The circuit board that reads a robot's position sensors needs a sealed box on the side of the connector housing. The board is 104 by 112 mm and 1.6 mm thick, with M3 holes 84 by 92 mm apart, and needs 30 mm free under it for plugs and cable ends. Seven screened cables come out of the housing through a window, 44 by 122 mm, each in a gland with an M12 × 1.5 thread and a 14 mm hexagon; every screen must be earthed all round. With the box's centre as datum, the window runs from −20 to 24 mm across and ±61 mm in height. M4 nuts sit in the sheet at −30 and 33 mm across, ±30 mm in height. A flat lid with a gasket closes the front. Oil mist is constant; 300 a year.

Seven threaded glands decide against a bent sheet box. Thin sheet gives an M12 × 1.5 thread about one turn, and its corners need sealing. A casting in A356 has closed corners, earths the screens through its metal, and with a 5 mm floor gives each gland three turns.

In a single row the window would allow a pitch of only about 18 mm, too little for a socket spanner on a 14 mm hexagon. Staggered in two rows, the glands stand 24 mm apart.

The box is 128 by 136 by 42 mm with 4 mm walls. Above the floor the board takes 30 + 1.6 mm, and 5.4 mm remains for its screw heads. The room's corners have a 22 mm radius, which leaves solid metal for the four M4 lid threads.

It is sand-cast with 1.5° draft. Back and rim are then milled flat, one to seat on the housing and one for the gasket.

Besides the glands, eight holes go through the floor: four of 4.5 mm for the screws into the housing's nuts, and four M3 threads for the board's posts. Left dry, all eight would let in the oil mist. The drawing therefore calls for liquid, oil-proof sealant under the heads of the four screws and on the threads of the four posts. The heads squeeze it out until metal meets metal, so the screws still earth the box. A screw or post that has been out is cleaned and sealed anew.

CAD program (build123d, mm):

```python
"""Board box, lying on its back: the origin is the centre of the face on the housing, x runs across, y is the height, and z runs away from the housing."""

import math
from collections import namedtuple
from functools import cache
from build123d import *

PX = (1, 0, 0)
PY = (0, 1, 0)
PZ = (0, 0, 1)
NZ = (0, 0, -1)
Flat = namedtuple("Flat", "name way level corners rise")  # all that stands up to rise over the floor is milled away
Bore = namedtuple("Bore", "name way level centre steps")  # steps of (diameter, depth), with a lead-in chamfer
Holes = namedtuple("Holes", "name way level points d depth kind sink fine", defaults=("drill", None, None))  # drill, ream, ream blind, tap or tap through; fine: a fine pitch
PITCH = {3: 0.5, 4: 0.7, 5: 0.8, 6: 1, 8: 1.25, 10: 1.5, 12: 1.75, 16: 2, 20: 2.5}
CLEAR = {3: 3.4, 4: 4.5, 5: 5.5, 6: 6.6, 8: 9, 10: 11, 12: 13.5, 16: 17.5, 20: 24}
LEAD_IN = 0.5
STOCK = 3
DRAFT = 1.5


def polar(r, angle, centre=(0, 0)):
    return centre[0] + r * math.cos(math.radians(angle)), centre[1] + r * math.sin(math.radians(angle))


def grid(us, vs):
    return [(u, v) for u in us for v in vs]


def oblong(u0, u1, v0, v1, r=0):
    return [(u0, v0, r), (u1, v0, r), (u1, v1, r), (u0, v1, r)]


def spot(way, level, u=0, v=0):
    point = [u, v]
    point.insert([abs(c) for c in way].index(1), level)
    return Vector(*point)


def facing(way, level, u=0, v=0):
    """A place on a face, with z along way."""
    return Location(Plane(spot(way, level, u, v), x_dir=PY if way[0] else PX, z_dir=way))


def pitch_of(holes):
    return holes.fine or PITCH.get(holes.d)


FLOOR = Location()
RDC_SIZE = (128, 136, 42)
RDC_FLOOR = 5
RDC_SCREWS = grid((-30, 33), (-30, 30))
LID_SCREWS = grid((-57, 57), (-61, 61))
BOARD_SCREWS = grid((-42, 42), (-46, 46))
BOARD_PLUGS = [(2 + 9 * (-1) ** n, 16 * (n - 3)) for n in range(7)]
RDC_OUTLINE = oblong(-RDC_SIZE[0] / 2, RDC_SIZE[0] / 2, -RDC_SIZE[1] / 2, RDC_SIZE[1] / 2, 6)
RDC_ROOM = oblong(-60, 60, -64, 64, 22)
RIM_STOCK = 5.5
RDC_PARTING = RDC_SIZE[2] + RIM_STOCK - 0.7  # the gate lies in the rim's stock
RDC_GLANDS = Holes("cable glands", NZ, 0, BOARD_PLUGS, 12, RDC_FLOOR, "tap through", fine=1.5)  # they seal the box and earth each cable's screen all round
RDC_CUTS = [*[Flat(name, way, level, oblong(-78, 78, -82, 82, 12), stock + 1) for name, way, level, stock in (("back", NZ, 0, STOCK), ("rim", PZ, RDC_SIZE[2], RIM_STOCK))],
            Holes("box screws", PZ, RDC_FLOOR, RDC_SCREWS, CLEAR[4], RDC_FLOOR), Holes("board posts", PZ, RDC_FLOOR, BOARD_SCREWS, 3, RDC_FLOOR, "tap through"),  # screws and posts go in with oil-proof sealant
            Holes("lid screws", PZ, RDC_SIZE[2], LID_SCREWS, 4, 9, "tap")]


def outline(way, level, corners):
    """A flat face. A list holds corners (u, v, fillet), or one circle; a tuple holds circles on a line, or in a closed round, which the face wraps."""
    at = lambda p: spot(way, level, p.X, p.Y)
    if len(corners) == 1:
        return Face(Wire.make_circle(corners[0][2], Plane(facing(way, level, *corners[0][:2]))))
    if isinstance(corners, tuple):
        circles, turns = list(corners[:-1] if corners[0] == corners[-1] else corners + corners[-2:0:-1]), []
        leave = [math.atan2(b[1] - a[1], b[0] - a[0]) - math.acos((a[2] - b[2]) / math.dist(a[:2], b[:2])) for a, b in zip(circles, circles[1:] + circles[:1])]
        for k, (u, v, r) in enumerate(circles):
            sweep = (leave[k] - leave[k - 1]) % math.tau
            turns.append([Vector(*polar(r, math.degrees(leave[k - 1] + f * sweep), (u, v))) for f in (0, 0.5, 1)])
    else:
        points, turns = [Vector(*c[:2]) for c in corners], []
        for k, p in enumerate(points):
            r = corners[k][2] if len(corners[k]) > 2 else 0
            a, b = (points[k - 1] - p).normalized(), (points[(k + 1) % len(points)] - p).normalized()
            half = math.radians(a.get_angle(b)) / 2
            if r > 0:
                turns.append([p + a * (r / math.tan(half)), p + (a + b).normalized() * (r / math.sin(half) - r), p + b * (r / math.tan(half))])
            else:
                turns.append([p - a * r, p - b * r] if r else [p])  # a negative fillet is a chamfer
    edges = []
    for turn, following in zip(turns, turns[1:] + turns[:1]):
        if len(turn) > 1:
            edges.append((Edge.make_three_point_arc if len(turn) == 3 else Edge.make_line)(*map(at, turn)))
        if (following[0] - turn[-1]).length > 1e-6:
            edges.append(Edge.make_line(at(turn[-1]), at(following[0])))
    face = Face(Wire(edges))
    return face if face.normal_at().dot(Vector(way)) > 0 else -face


def prism(way, start, end, corners, taper=0, mode=Mode.ADD):
    """An outline extruded from the coordinate start to end, narrowing by taper degrees."""
    toward = tuple(abs(c) * (1 if end > start else -1) for c in way)
    return extrude(outline(toward, start, corners), abs(end - start), dir=toward, taper=taper, mode=mode)


def turned(profile, at=FLOOR, mode=Mode.ADD):
    """A profile of (radius, z, fillet) revolved about the z axis of at."""
    return revolve(at * outline(PY, 0, profile), Axis(at), mode=mode)


def hole_profile(holes):
    r, depth = holes.d / 2, holes.depth
    mouth = [(holes.sink[0] / 2, 0), (holes.sink[0] / 2, -holes.sink[1]), (r, -holes.sink[1])] if holes.sink else [(r, 0)]
    if holes.kind not in ("tap", "ream blind"):
        return [(0, 0), *mouth, (r, -depth), (0, -depth)]
    core, drilled = (r - pitch_of(holes) / 2, depth + 3 * pitch_of(holes)) if holes.kind == "tap" else (r, depth + 2)
    return [(0, 0), *mouth, *[(r, -depth), (core, -depth)] * (core < r), (core, -drilled), (0, -drilled - core * math.tan(math.radians(20)))]


def bore_profile(bore):
    profile, top = [(0, 0)], 0
    for d, depth in bore.steps:
        profile += [(d / 2 + LEAD_IN, -top), (d / 2, -top - LEAD_IN), (d / 2, -depth)] if top < 30 else [(d / 2, -top), (d / 2, -depth)]
        top = depth
    return [*profile, (0, -top)]


def machine(cuts):
    """Takes flats, bores and holes out of the piece in hand."""
    for cut in cuts:
        slant, cut = cut if len(cut) == 2 else (FLOOR, cut)
        if isinstance(cut, Flat):
            prism(cut.way, cut.level, cut.level + sum(cut.way) * cut.rise, cut.corners, mode=Mode.SUBTRACT)
        elif isinstance(cut, Bore):
            turned(bore_profile(cut), facing(cut.way, cut.level, *cut.centre), Mode.SUBTRACT)
        else:
            hole = turned(hole_profile(cut), mode=Mode.PRIVATE)
            add([slant * facing(cut.way, cut.level, *p) * hole for p in cut.points], mode=Mode.SUBTRACT)


@cache
def box_outside():
    with BuildPart() as p:
        for end in (-STOCK, RDC_SIZE[2] + RIM_STOCK):
            prism(PZ, RDC_PARTING, end, RDC_OUTLINE, DRAFT)
    return p.part


@cache
def box_room():
    with BuildPart() as p:
        prism(PZ, RDC_PARTING, RDC_FLOOR, RDC_ROOM, DRAFT)
        fillet(p.faces().sort_by(Axis.Z)[0].edges(), 3)
        prism(PZ, RDC_PARTING, RDC_PARTING + 20, RDC_ROOM, 2 * DRAFT)  # the core's print
    return p.part


with BuildPart() as p:
    add(box_outside())
    add(box_room(), mode=Mode.SUBTRACT)
    machine([*RDC_CUTS, RDC_GLANDS])

result = p.part
```
